- Joins a carbon tube to the bearing housing of an electric leg. 12 a year.
- Datum: the housing's upper face; heights count toward the tube.
- The housing is 280 mm across, with a spigot 234.9 mm in diameter and 10 mm high. Twelve M12 screws on a 256 mm circle stand up to 27.5 mm out of it.
- The tube starts at 45 mm. Its bore is 234.5 mm; its end is ground to 249.4 mm outside for 66 mm, then it is 250 mm.
- A grease gun's coupler must reach a nipple inside at height 28 mm, midway between two screws, through an opening that can be closed.
- When the leg hits its end buffer, the tube pulls or pushes with about 60 kN.
- Indoors, 15 to 30 °C.

Screws would crack a carbon tube's end, so I bond it into a sleeve. The sleeve grips 65 mm of the ground end with a gap of 0.15 mm all round. That is about 50,900 mm² of glue, and 60 kN loads it with only 1.2 MPa.

Below the tube the ring is solid, 235 mm inside and 280 mm outside, 45 mm high. It holds the twelve M12 threads, 31 mm deep, so all 27.5 mm of each screw can bite. Its bore sits on the housing's spigot and centres the tube.

Above 45 mm the outside tapers from 280 to 260 mm, which thins the sleeve to about 5 mm at its mouth, where the load passes into the carbon gradually.

A 20 mm threaded hole through the solid ring lets the grease coupler in and takes a plug. The part is turned from aluminium in two set-ups, drilled in a jig and powder coated outside, with the fits, the glued face and the lower face, which is clamped to the housing, left bare.

CAD program (CadQuery, mm):

```python
"""Tube foot."""

import cadquery as cq

PITCH = {3: 0.5, 4: 0.7, 5: 0.8, 6: 1, 8: 1.25, 10: 1.5, 12: 1.75, 16: 2, 20: 2.5, 24: 1.5}  # coarse, but for M24, which is fine
LEAD_IN = 1
TUBE_FOOT_Z = 740
TUBE_Z = 785
FLANGE_D = 280
TUBE_D = 250
TUBE_WALL = 8
FLANGE_PCD = 256
FLANGE_SCREWS = 12
TUBE_FOOT_TOP, TUBE_FOOT_TIP_D, TUBE_END_D, BOND_GAP = 850, 260, 249.4, 0.3
GREASE_Z, GREASE_PLUG = 768, 20  # in line with the ball nut's nipple when the leg has sunk 10 into its parking buffer


def tapped(body, places, size, depth):
    """Blind metric threads, drilled two pitches deeper."""
    thread = places.circle(size / 2).extrude(depth)
    drill = places.circle((size - PITCH[size]) / 2).extrude(depth + 2 * PITCH[size])
    return body.cut(thread).cut(drill)


TUBE_BORE = TUBE_D - 2 * TUBE_WALL + 0.5  # the winding mandrel's size
HEAD_BORE = TUBE_BORE + 0.5


def make_tube_foot():
    floor, top = TUBE_Z - TUBE_FOOT_Z, TUBE_FOOT_TOP - TUBE_FOOT_Z
    bore_r, flange_r, socket_r = HEAD_BORE / 2, FLANGE_D / 2, (TUBE_END_D + BOND_GAP) / 2
    foot = (
        cq.Workplane("XZ")
        .polyline([
            (bore_r, LEAD_IN), (bore_r + LEAD_IN, 0),
            (flange_r - 1, 0), (flange_r, 1),
            (flange_r, floor), (TUBE_FOOT_TIP_D / 2, top),
            (socket_r + LEAD_IN, top), (socket_r, top - LEAD_IN),
            (socket_r, floor), (bore_r, floor),
        ])
        .close()
        .revolve(360, (0, 0, 0), (0, 1, 0))
    )
    screws = cq.Workplane("XY").polarArray(FLANGE_PCD / 2, 180 / FLANGE_SCREWS, 360, FLANGE_SCREWS)
    foot = tapped(foot, screws, 12, 31)
    grease = (
        cq.Workplane("XZ", origin=(0, FLANGE_D / 2, GREASE_Z - TUBE_FOOT_Z))
        .circle(GREASE_PLUG / 2)
        .extrude(30)
    )
    return foot.cut(grease)  # M20 x 1.5, which a grease gun's coupler passes


result = make_tube_foot()
```
